A soft fluoropolymer valve block must be spared the user's hand torque. Design the sleeve that takes it. 1,500 a year; reagent drips on it.

Zero is the underside of the block's flange, on its axis; z is up, the outlet faces -y. The block is a 32 mm round. A loose collar below reaches z = 5.5, and a union ring above starts at z = 38. All side fittings lie at z = 28.5:

- Outlet, in front: a 6.9 mm nipple whose 10.4 mm flange must seat 28.5 mm from the axis. An M12 x 1 nut clamps it with 0.3 N·m and reaches back to 20.3 mm.
- Selector, along x at y = -4: a plug up to 8.8 mm across passes through. Its handle, on +x, has two opposite 45° teeth, between radii 4.55 and 6.45 mm, with tips at x = 18.7. They must stop after 90°, against 0.3 N·m.
- Vent cap, rear: a 6 mm stem, its head seating 19 mm from the axis.

The nut's thread has to be on this sleeve, so that its torque reaches the block spread over the bore and not through a soft thread. The sleeve is moulded in PP, which shrugs off drips, with slides for the side holes.

It slips over the block from above, from z = 6 to 36.3, clear of collar and union ring. The bore widens from 32.15 to 32.75 mm as draft. Plug, nipple and vent cap then pass through it into the block and lock it, with no further screws.

The front boss has the M12 x 1 thread outside and a 7.7 mm bore, leaving 1.5 mm of wall at the thread's root. 0.3 N·m twists that with 300 x 5.4 / 976 = 1.7 MPa.

The selector's boss is 13.2 mm across and ends in two notches of 135°: 45° for the tooth and 90° for its travel. At 0.3 N·m each tooth presses with about 27 N. The notch floor is at x = 18, so the handle can move 0.7 mm inward as the plug wears.

The model, in build123d:

```python
"""Block shell."""

from math import radians, tan
from build123d import *

PORT_Z = 28.5
PLUG_Y = -4
NIPPLE_BORE = 7
VENT_M = (6, 0.75)
SHELL_Z, SHELL_D, SHELL_BORE = (6, 36.3), (35.6, 37.6), (32.15, 32.75)
BOSS_D, BOSS_RIGHT, BOSS_LEFT, BOSS_REAR, BOSS_FRONT, NOTCH_Z = 13.2, 20.8, 18.4, 19, 28.5, 18
PLUG_HOLE = 9.2
SELECTOR_TURN = 90
TOOTH_ARC = 45
NUT_M = (12, 1)
PLUG_AXIS = Location(Plane((0, PLUG_Y, PORT_Z), x_dir=(0, -1, 0), z_dir=(1, 0, 0)))
OUTLET_AXIS = Location(Plane((0, 0, PORT_Z), x_dir=(1, 0, 0), z_dir=(0, -1, 0)))
VENT_AXIS = Location(Plane((0, 0, PORT_Z), x_dir=(1, 0, 0), z_dir=(0, 1, 0)))
CUT = Mode.SUBTRACT


def peg(d, start, end, draft=0.0):
    """A pin along z, d across at its start, that narrows toward its end by the draft."""
    pin = Plane((0, 0, start), z_dir=(0, 0, end - start))
    length = abs(end - start)
    return Solid.make_cone(d / 2, d / 2 - length * tan(radians(draft)), length, pin) if draft else Solid.make_cylinder(d / 2, length, pin)


def spun(outline, bore=0.0):
    """An outline of (r, z) turned about z, round a plain bore."""
    with BuildPart() as body:
        with BuildSketch(Plane.XZ):
            Polygon((bore / 2, outline[0][1]), *outline, (bore / 2, outline[-1][1]), align=None)
        revolve(axis=Axis.Z)
    return body.part


def shell_bore():
    return spun([(d / 2, z) for d, z in zip(SHELL_BORE, SHELL_Z)])


def sectors(radius, arc, start, end):
    """Two opposite sectors about z, each from the flank of a tooth onward."""
    return [Rot(Z=turn - TOOTH_ARC / 2) * Solid.make_cylinder(radius, end - start, Plane((0, 0, start)), arc) for turn in (0, 180)]


with BuildPart() as shell:
    add(spun([(d / 2, z) for d, z in zip(SHELL_D, SHELL_Z)]))
    add([PLUG_AXIS * peg(BOSS_D, 10, BOSS_RIGHT, 1), PLUG_AXIS * peg(12, -10, -BOSS_LEFT, 1), VENT_AXIS * peg(9.6, 10, BOSS_REAR, 1)])
    add(OUTLET_AXIS * spun([(NUT_M[0] / 2, 10), (NUT_M[0] / 2, BOSS_FRONT - 0.6), (NUT_M[0] / 2 - 0.6, BOSS_FRONT)]))
    add([PLUG_AXIS * notch for notch in sectors(BOSS_D / 2 + 0.2, TOOTH_ARC + SELECTOR_TURN, NOTCH_Z, BOSS_RIGHT + 1)], mode=CUT)
    add([shell_bore(), PLUG_AXIS * peg(PLUG_HOLE, -25, 25), OUTLET_AXIS * peg(NIPPLE_BORE + 0.7, BOSS_FRONT, 10, 0.55), VENT_AXIS * peg(VENT_M[0] + 0.4, 0, 25)], mode=CUT)

result = shell.part
```
